Base of a tailstock that is moved along a router table and bolted down. Datum: the table's surface, below the middle of the tailstock; x along the work's axis.
- Table: two slots along x, at y ±40 mm, for M8 bolts tightened from above.
- Two risers, each 20 mm along x and 50 mm along y, stand at x ±35 mm. Their feet must be 10 mm above the table, within 0.02 mm, to keep the centre in line with the chuck.
- Four M6 socket screws at x ±35, y ±20 mm come up from below through the risers. Their heads must clear the table.
- Two 5 mm dowels at x ±35, y 11 mm are held tight in this part.
- The centre, 68 mm up, takes 180 N along x.
- Coolant mist and chips. 2,000 a year.

The height tolerance matters most here, so the plate is milled from 6061-T6 with its faces 10 ±0.02 mm apart.

It measures 90 x 98 mm. The length ends flush with the risers' outer sides. The width leaves metal outside the table bolts, whose 9.5 mm holes lie at x ±30, y ±40 mm, clear of the risers. The centre's push tips the plate with 180 x 0.068 = 12 N m, about 204 N shared by the two bolts at one end of the 60 mm spacing.

The M6 heads sink into 11 mm counterbores, 6.5 mm deep from below, which leave 3.5 mm under each head. The dowel holes are 4.98 mm, so 5 mm dowels press in and stay with the plate when the risers come off. The upper edges are chamfered 0.5 mm.

The part in build123d (millimetres):

```python
"""Tail plate."""

from build123d import *

LEAD_IN = 0.5
CLEAR = {2.5: 2.9, 4: 4.5, 5: 5.5, 6: 6.6, 8: 9}
PLATE_W = 98
TABLE_HOLE, TABLE_Y = 9.5, 40
SINK_D, SINK_DEPTH = 11, 6.5  # counterbores from below
TAIL_PLATE_L, TAIL_PLATE_T, TAIL_TABLE_X = 90, 10, 30
RISER_DOWEL = (5, 50)
RISER_DOWEL_Y = 11
DOWEL_FIT = 0.02
DOWEL_LEAD_IN = 0.3
BLOCK_HOLE_X = 35
BLOCK_HOLE_Y = 20


def corners(x, y):
    return [(-x, -y), (x, -y), (x, y), (-x, y)]


BOTTOM = (Align.CENTER, Align.CENTER, Align.MIN)
TAIL_TABLE_HOLES = corners(TAIL_TABLE_X, TABLE_Y)
BLOCK_HOLES = corners(BLOCK_HOLE_X, BLOCK_HOLE_Y)
RISER_DOWELS = corners(BLOCK_HOLE_X, RISER_DOWEL_Y)[2:]


def base_plate(x0, x1, thick, table_holes, screw_holes, dowel, dowel_holes):
    with BuildPart(mode=Mode.PRIVATE) as plate:
        with Locations(((x0 + x1) / 2, 0)):
            Box(x1 - x0, PLATE_W, thick, align=BOTTOM)
        chamfer(plate.edges().group_by(Axis.Z)[-1], LEAD_IN)
        with Locations(*[(x, y, thick) for x, y in table_holes]):
            CounterSinkHole(TABLE_HOLE / 2, TABLE_HOLE / 2 + LEAD_IN / 2, counter_sink_angle=90)
        with Locations(*[Location((x, y, 0), (180, 0, 0)) for x, y in screw_holes]):
            CounterBoreHole(CLEAR[6] / 2, SINK_D / 2, SINK_DEPTH)
        with Locations(*[(x, y, thick) for x, y in dowel_holes]):
            CounterSinkHole((dowel - DOWEL_FIT) / 2, dowel / 2 + DOWEL_LEAD_IN, counter_sink_angle=90)
    return plate.part


with BuildPart() as plate:
    add(base_plate(-TAIL_PLATE_L / 2, TAIL_PLATE_L / 2, TAIL_PLATE_T, TAIL_TABLE_HOLES, BLOCK_HOLES, RISER_DOWEL[0], RISER_DOWELS))

result = plate.part
```
